Closing force travels up from the spring drive's rocker to the main shaft through one upright rod, which I'd like you to design.

The two pins that it connects are 374 mm apart. On each pin sits an eye block, tapped M16 for 28 mm from a flat face that lies 50 mm from the pin's axis. Drive and main shaft are mounted in a welded frame, so the distance between the pins must be settable by 3 mm either way at assembly, and must then stay as set under shock.

The rod moves up and down by 37 mm and stays upright. A latch and a tie bar stand close in front of it: keep everything, nuts included, within 15 mm of the axis.

Closed, the main shaft's 770 N m pulls on the rod at a 57 mm lever, which is 13.5 kN. It comes on within about 40 ms, 10,000 times over the breaker's life. Indoor air. One per breaker, 400 a year.

The rod works in tension, and its smallest section is the M16 thread: 13.5 kN on 157 mm² is 86 MPa. C45 takes that repeatedly without heat treatment.

I start from 20 mm bright bar and turn and thread only the ends. The middle, 234 mm long, stays as drawn, since making it thinner would cost work and gain nothing.

Overall length is 322 mm, so each end stops 26 mm from its pin's axis. That gives 24 mm of thread in each eye, one and a half diameters, and leaves 4 mm of tapped depth to shorten the rod. To lengthen it by 3 mm, each eye gives up only 1.5 mm of hold.

Each end is 44 mm long at 16 mm diameter. Outside the eye there is room for a thin M16 lock nut, 8 mm high, and about 10 mm of thread to run it back while the length is set. The nut's corners reach 13.9 mm from the axis, inside the 15 mm allowed.

CAD program (FreeCAD, mm):

```python
"""Pull rod."""

import math
import FreeCAD as App
import Part
from FreeCAD import Vector


def polar(radius, angle):
    return Vector(radius * math.cos(math.radians(angle)), radius * math.sin(math.radians(angle)), 0)


MAIN = Vector(130, 978, 0)
AXLE = Vector(130, 604, 0)
ROCKER_R = 60
ROCKER_ANGLE = 18
REAR_PIN = AXLE + polar(ROCKER_R, ROCKER_ANGLE)
DRIVE_PIN = MAIN + polar(ROCKER_R, ROCKER_ANGLE)
PULL_SPAN = (DRIVE_PIN - REAR_PIN).Length
PULL_THREAD = (26, 70)


def shaft(start, *steps, lead=0.5):
    """A stepped shaft along z; a step is (diameter, where it ends). lead is the chamfer of both ends."""
    cylinders = []
    begin = start
    for d, end in steps:
        cylinders.append(Part.makeCylinder(d / 2, end - begin, Vector(0, 0, begin)))
        begin = end
    body = cylinders[0].multiFuse(cylinders[1:]).removeSplitter()
    rims = [e for e in body.Edges if min(abs(e.CenterOfMass.z - z) for z in (start, end)) < 1e-4]
    return body.makeChamfer(lead, rims)


tip, shoulder = PULL_THREAD
result = shaft(tip, (16, shoulder), (20, PULL_SPAN - shoulder), (16, PULL_SPAN - tip), lead=1.5)
Part.show(result)
```
